Two thrusters sit on the ends of one cross shaft, which turns a quarter turn to point them down or aft. I need the bearing for that shaft, one in each support; 4 a year.

Measured from the support's inboard face:
- Support: aluminium block, 50 mm thick, with a 72 mm bore.
- Shaft: ground stainless, 60 mm.
- A stainless collar, 90 mm across, is fixed on the shaft with its face 5.3 mm inboard. It locates the shaft sideways, with up to 0.7 kN when the boat rolls.

Radial load is 6 kN in work and 9.5 kN at the cylinder's peak, at 12 degrees a second. It runs flooded in sea water, and nobody will grease it. Keep the stainless and the aluminium apart.

No grease, salt water and two metals that mustn't touch point to a plastic bush lubricated by the sea. Acetal takes up little water and turns cleanly from hollow bar.

It fills the 50 mm block, and a 5 mm flange faces the collar with 0.3 mm to spare. The shaft bears on 53 mm of length: 9,500 / (60 x 53) = 3.0 MPa at the peak, and 1.9 MPa in work. That is light for acetal at this slow turning.

The outside is 72.06 mm for a light press in the 72 mm bore. The bore is 60.3 mm, because the press closes it slightly and water swells it; the rest lets water through.

The flange is 88 mm across, so the collar rubs on plastic and never reaches the aluminium. One-millimetre chamfers lead the bush into its block and the shaft into the bush.

CAD program (build123d, mm):

```python
"""Tilt bush."""

from build123d import *

TILT_SHAFT_D = 60
BUSH_D = 72
BLOCK_T = 50


def revolved(*profile, mode=Mode.ADD):
    """Turns a profile of (r, z) about z."""
    with BuildSketch(Plane.XZ) as section:
        Polygon(*profile, align=None)
    revolve(section.sketch, Axis.Z, mode=mode)


BUSH_FLANGE_T = 5

hole, r = (TILT_SHAFT_D + 0.3) / 2, (BUSH_D + 0.06) / 2
with BuildPart() as part:
    revolved((hole + 1, -BUSH_FLANGE_T), (r + 8, -BUSH_FLANGE_T), (r + 8, 0), (r, 0), (r, BLOCK_T - 1), (r - 1, BLOCK_T), (hole + 1, BLOCK_T), (hole, BLOCK_T - 1), (hole, 1 - BUSH_FLANGE_T))

result = part.part
```
